A visible cover for the servo in a robot's left elbow, 60 a year. It stays with the upper arm while the forearm bends forward by up to 80°.

- Datum: elbow axis, at the back of the servo's case. The arm hangs.
- Servo: 24 mm wide, 34 mm deep, ending 10 mm below the axis. An M3 thread sits in that end, 17.5 mm from the back.
- A fork turns round it: legs 42 mm apart inside, from 3.5 mm behind the case, and a crossbar 34 mm from the axis.
- Behind the axis a moving guard has an inside radius of 33.6 mm. The cover must fill it, to keep fingers out.
- A fixed plate carries the case and reaches up to 5 mm past its back. At 10 mm below the axis it runs from 13 mm ahead to 27 mm behind; under that a heel narrows to 4 to 18 mm behind the axis, 23.5 mm down.
- On the horn side a 32 mm wide bearing plate lies 4 mm thick on the case.
- The sleeve above ends in a curve, 4 to 11 mm above the axis.

The cover needs two shapes in one: a small nose in front, and a drum behind that fills the guard. The nose stays within 25 mm of the axis, with a 21 mm round at its lower front, so the crossbar passes well clear. The drum has 33 mm radius, which leaves 0.6 mm to the guard and 1 mm to the crossbar. The body is 40.8 mm wide, 0.6 mm short of each fork leg.

From above, a pocket 25.8 mm wide slips over the servo. One M3 screw from below holds it, with 4 mm of plastic under the head. On the inner side the drum is hollowed to a 2.4 mm skin round the fixed plate, and on the horn side a 4.4 mm deep slot clears the bearing plate. The upper edge follows the sleeve's curve with a 0.4 mm gap.

Pockets from three sides would need a costly mould. Printed in PA12, filled and painted, they cost nothing extra.

CAD program (OpenSCAD, mm):

```openscad
// Left elbow knuckle. Covers the servo's end between the fork's legs; its drum shuts the back of the elbow.
// Origin on the shoulder axis, in the middle of the arm: x outward, y back, z up. The brief's datum lies at (-17, -14, -185).

$fn = 180;

eps = 0.01;
FAR = 700;  // longer than the part
ELBOW_Z = -185;
ELBOW_Y = -14;  // ahead of the arm's middle
SEAM = 0.4;
BOSS_SEAT = 4;
BAND_EDGE = [[-45, -145], [-35, -158], [-20, -174], [0, -181], [20, -180], [38, -173], [48, -167]];
// the smooth edge's direction at each of its points
BAND_TANGENTS = [[0.62116, -0.73922], [0.60956, -0.81778], [0.81779, -0.55719], [1.00923, -0.12444],
                 [0.97339, 0.22389], [0.88807, 0.47219], [0.82442, 0.55024]];
KNUCKLE_R = 24;
KNUCKLE_FRONT = 21;  // also the radius of its lower front corner
GUARD_R = 36;
GUARD_WALL = 2.4;
GUARD_PLAY = 0.6;
DRUM_TOP = -5;
SCREW_CLEAR = 3.4;
SCREW_HEAD = 6.5;
LIFT_TOP = 32;
HOUSING_X = -52;
SERVO_BOTTOM = -10;
SERVO_W = 24;
SERVO_H = 34;
HORN_T = 4.5;
CHEEK_D = 32;
LINK_X = HOUSING_X + LIFT_TOP;
LINK_T = 3;
UPPER_LINK_T = 8;
SEAT_EDGE = ELBOW_Y + SERVO_W / 2 + 0.5;
IDLER_GAP = 0.5;
FORK_W = 14;
FORK_Z = [-LINK_T - IDLER_GAP, SERVO_H + HORN_T];  // inside faces
HEEL_Y = -10;

x0 = LINK_X + LINK_T + FORK_Z[0];
x1 = LINK_X + LINK_T + FORK_Z[1];
end = ELBOW_Z + SERVO_BOTTOM;
screw = [(x0 + x1) / 2, ELBOW_Y];
drum = GUARD_R - GUARD_WALL - GUARD_PLAY;

module block(x0, x1, y0, y1, z0, z1) {
    translate([x0, y0, z0]) cube([x1 - x0, y1 - y0, z1 - z0]);
}

module upright(diameter, point, z0, z1) {
    translate([point[0], point[1], z0]) cylinder(d = diameter, h = z1 - z0);
}

module round_elbow(radius, x0, x1) {
    translate([x0, ELBOW_Y, ELBOW_Z]) rotate([0, 90, 0]) cylinder(r = radius, h = x1 - x0);
}

// A point on the smooth curve from p to q, with directions u and v at its ends.
function between(p, q, u, v, t) =
    p * (1 + 2 * t) * pow(1 - t, 2) + q * t * t * (3 - 2 * t)
    + norm(q - p) * (u * t * pow(1 - t, 2) - v * t * t * (1 - t));

function smooth(line, tangents, steps = 20) = [
    for (i = [0 : len(line) - 2], k = [0 : steps - 1])
        between(line[i], line[i + 1], tangents[i], tangents[i + 1], k / steps),
    line[len(line) - 1]
];

// All that lies below a line of [x, z], from front to back.
module under(line, lift = 0) {
    translate([0, 0, lift]) rotate([90, 0, 0])
        linear_extrude(FAR, center = true)
            polygon(concat(line, [[line[len(line) - 1][0], -FAR], [line[0][0], -FAR]]));
}

module outline() {
    polygon(concat(
        [for (a = [180 : 2 : 270])
            [KNUCKLE_FRONT * cos(a), KNUCKLE_FRONT - KNUCKLE_R + KNUCKLE_FRONT * sin(a)]],
        [[SERVO_W / 2, -KNUCKLE_R], [SERVO_W / 2, KNUCKLE_R], [-KNUCKLE_FRONT, KNUCKLE_R]]
    ));
}

module knuckle() {
    difference() {
        union() {
            intersection() {
                translate([x0 + 0.6, ELBOW_Y, ELBOW_Z]) rotate([90, 0, 90])
                    linear_extrude(x1 - x0 - 1.2) outline();
                under(smooth(BAND_EDGE, BAND_TANGENTS), -SEAM);
            }
            intersection() {
                round_elbow(drum, x0 + 0.6, x1 - 0.6);
                block(-FAR, FAR, ELBOW_Y + FORK_W / 2, FAR, -FAR, ELBOW_Z + DRUM_TOP);
            }
        }

        // servo and its screw
        block(-FAR, FAR, ELBOW_Y - SERVO_W / 2 - 1.3, SEAT_EDGE, end, 0);
        upright(SCREW_CLEAR, screw, end - BOSS_SEAT - eps, end + eps);
        upright(SCREW_HEAD, screw, -FAR, end - BOSS_SEAT);

        // room for the upper link inside the drum
        intersection() {
            round_elbow(drum - GUARD_WALL, x0, LINK_X + UPPER_LINK_T + 0.5);
            block(-FAR, FAR, HEEL_Y - 4.5, FAR, -FAR, 0);
        }

        // slot for the horn's cheek
        hull()
            for (z = [0, KNUCKLE_R])
                translate([0, 0, z])
                    round_elbow((CHEEK_D + 1) / 2, x1 - HORN_T - 0.5, x1);
    }
}

knuckle();
```
